Engine and alternator form one unit on four rubber isolators. Your part joins the alternator's round steel shell to the rear two.

Measure from the point midway between these isolators, level with their tops. They are 100 mm across, stand at x ±215 and have an M12 thread in the middle. The shaft's axis lies 272 mm above them, and the shell is 488 mm in diameter. It is a welded frame that gets its paint when complete.

By estimate the two isolators carry 7.1 kN together. The engine's torque stays within the unit and doesn't reach them.

An earth lead with an M10 lug has to end at x 210, 70 mm up, on the side away from the engine. The wall of an electrical box stands at x 285, and the unit rocks a little, so keep clear of it. The surroundings are damp outside air. We need 1,000 a year.

The foot has to spread two point loads into a thin round shell. A channel, open upward, does it in one piece: its base lies on the isolators, and each of its two legs is cut to the shell's 488 mm circle. They touch the shell over about 109 degrees, which gives some 460 mm of weld per leg, and that weld ends above the isolators.

The base has to bridge 164 mm between the legs. Each isolator brings 3,550 N, so the bending moment is 1,775 × (82 - 25) = 101 N m. In 8 mm S235, over the isolator's width less the bolt hole, that is 101,000 / 923 = 110 MPa. At 5 mm it would be 280 MPa, above the yield of 235.

The channel is 530 mm long, which leaves 20 mm to the box. One leg has the hole for the earth stud. The foot's blank is laser cut and bent on a heavy brake. The legs get their circle only after that: it leaves them 28 mm high in the middle, and a die for 8 mm plate needs some 50 mm to bear on. The foot is then welded to the shell and painted with it, except for a circle of 25 mm round the earth stud's hole, on both faces of the leg. These are masked, because paint there would cut the frame off from its earth, and the bare rim is touched up against the damp once the stud is tight.

The model, in build123d:

```python
"""Alternator foot."""

from dataclasses import dataclass
from build123d import *

LEFT, RIGHT = -1, 1
SIDES = (LEFT, RIGHT)
BEARER_TOP = 170
BEARER_Y = (880, 2285)
MOUNT_X, MOUNT_D, MOUNT_FREE, MOUNT_SAG = 215, 100, 60, 2
MOUNT_H = MOUNT_FREE - MOUNT_SAG  # under engine and alternator
FOOT_T = 8
T, R = 2, 2  # sheet and inside bend radius
SHAFT_Z = 500
SHELL_OD = 488
FOOT_HALF = 90
FOOT_H = 130
X, Y, Z = Vector(1, 0, 0), Vector(0, 1, 0), Vector(0, 0, 1)
WAY = {"x": X, "y": Y, "z": Z}
CUT = Mode.SUBTRACT


def spot(at, *point):
    """A point of the frame at, in the product's frame."""
    return (at * Pos(*point)).position


def heading(at, way):
    return spot(at, *way) - at.position


def facing(point, way):
    return Plane(origin=point, z_dir=way).location


def outline(points):
    """Sketch of a closed outline; a third number rounds that corner."""
    with BuildSketch() as sketch:
        Polygon(*[p[:2] for p in points], align=None)
        for p in points:
            if len(p) > 2 and p[2]:
                fillet(sketch.vertices().sort_by_distance((*p[:2], 0))[0], p[2])
    return sketch.sketch


def prism(axis, start, end, section, mode=Mode.ADD, at=(Location(),)):
    """Extrudes a section, or a pattern of it, along an axis. Its coordinates are y, z for x; x, z for y; x, y for z."""
    plane = {"x": Plane.YZ.offset(start), "y": Plane.XZ.offset(-start), "z": Plane.XY.offset(start)}[axis]
    sketch = outline(section) if isinstance(section, list) else section
    places = [place if isinstance(place, Location) else Pos(*place) for place in at]
    extrude([plane.location * place * face for place in places for face in sketch.faces()], amount=end - start, dir=WAY[axis], mode=mode)


def disc(d, bore=0):
    with BuildSketch() as sketch:
        Circle(d / 2)
        if bore:
            Circle(bore / 2, mode=CUT)
    return sketch.sketch


def holes(axis, start, end, d, at=((0, 0),)):
    prism(axis, start, end, disc(d), CUT, at)


def turned(profile, origin=(0, 0, 0), way=Z, mode=Mode.ADD):
    """Revolves a profile of (radius, length) about an axis."""
    revolve(facing(origin, way) * (Plane.XZ * outline(profile)), Axis(origin, way), mode=mode)


def folded(path, t=T, r=R):
    """Section of a bent sheet. The path follows one face, the metal lies to its left; a third number is that bend's inside radius."""
    ways = [(Vector(*b[:2]) - Vector(*a[:2])).normalized() for a, b in zip(path, path[1:])]
    near, far = [], []
    for p, before, after in zip(path, ways[:1] + ways, ways + ways[-1:]):
        shift = Z.cross(before + after) * (t / (1 + before.dot(after)))
        inside, turn = p[2] if len(p) > 2 else r, before.cross(after).Z
        radii = (0, 0) if abs(turn) < 1e-6 else (inside + t, inside) if turn > 0 else (inside, inside + t)
        near.append((p[0], p[1], radii[0]))
        far.append((p[0] + shift.X, p[1] + shift.Y, radii[1]))
    return near + far[::-1]


def channel(u0, u1, leg, t=T, r=R, floor=0):
    """Section of a U, by its outside sizes; its legs point to -v if leg is negative."""
    path = [(u0, floor + leg), (u0, floor), (u1, floor), (u1, floor + leg)]
    return folded(path if leg > 0 else path[::-1], t, r)


BEARER_AT = [Pos(0, y, BEARER_TOP) for y in BEARER_Y]
MOUNT_AT = [at * Pos(side * MOUNT_X, 0, 0) for at in BEARER_AT for side in SIDES]
FOOT_AT = Pos(0, BEARER_Y[0], BEARER_TOP + MOUNT_H)
CLEARANCE = {3: 3.4, 4: 4.5, 5: 5.5, 6: 6.6, 8: 9, 10: 11, 12: 13.5}
RIVET_PLAY = 0.3  # as cut; the powder coat takes half of it
CLINCH = {4: (5.4, 7.9, 2), 5: (6.4, 8.7, 2), 6: (8.7, 11, 4)}  # shank, body, height


@dataclass
class Fix:
    """A pattern of like screws or rivets, given in the frame at: the points under their heads, the way the heads face,
    the thickness that they clamp, and the depth of the thread, or of the sheet that carries their clinch nuts."""
    screw: str
    at: Location
    points: list
    way: Vector
    grip: float
    into: float = 0
    nut: str = ""

    def __post_init__(self):
        self.d, self.length = map(int, self.screw.split()[-1].lstrip("M").split("x"))
        self.places = [self.at * facing(p, self.way) for p in self.points]
        self.out = heading(self.at, self.way)


def drill(at, *fixes):
    """The holes of these fastenings, in a piece that stands at at."""
    bores = []
    for fix in fixes:
        steps = [(fix.d + RIVET_PLAY if "Rivet" in fix.screw else CLEARANCE[fix.d], 0, fix.grip)]
        if fix.into:
            steps.append((CLINCH[fix.d][0] if fix.nut == "Clinch nut" else fix.d, fix.grip, fix.grip + fix.into))
        with BuildPart() as bore:
            turned([(0, 0), *[(d / 2, -z) for d, *span in steps for z in span], (0, -fix.grip - fix.into)])
        bores += [at.inverse() * place * bore.solid() for place in fix.places]
    add(bores, mode=CUT)


MOUNT_UPPER = [Fix("Bolt M12x25", at, [(0, 0, MOUNT_H + FOOT_T)], Z, FOOT_T, 19) for at in MOUNT_AT]
FRAME_STUD = Fix("Terminal stud M10x35", FOOT_AT, [(210, FOOT_T - FOOT_HALF, 70)], Y, FOOT_T, nut="Brass nut")

centre, half = SHAFT_Z - BEARER_TOP - MOUNT_H, MOUNT_X + MOUNT_D / 2
with BuildPart() as p:
    prism("x", -half, half, channel(-FOOT_HALF, FOOT_HALF, FOOT_H, FOOT_T, 12))
    prism("y", -FOOT_HALF, FOOT_HALF, [(-half, 0), (half, 0), (half, 60), (220, FOOT_H), (-220, FOOT_H), (-half, 60)], Mode.INTERSECT)
    holes("y", -FOOT_HALF, FOOT_HALF, SHELL_OD, [(0, centre)])
    drill(FOOT_AT, FRAME_STUD, *MOUNT_UPPER[:2])

result = p.part
```
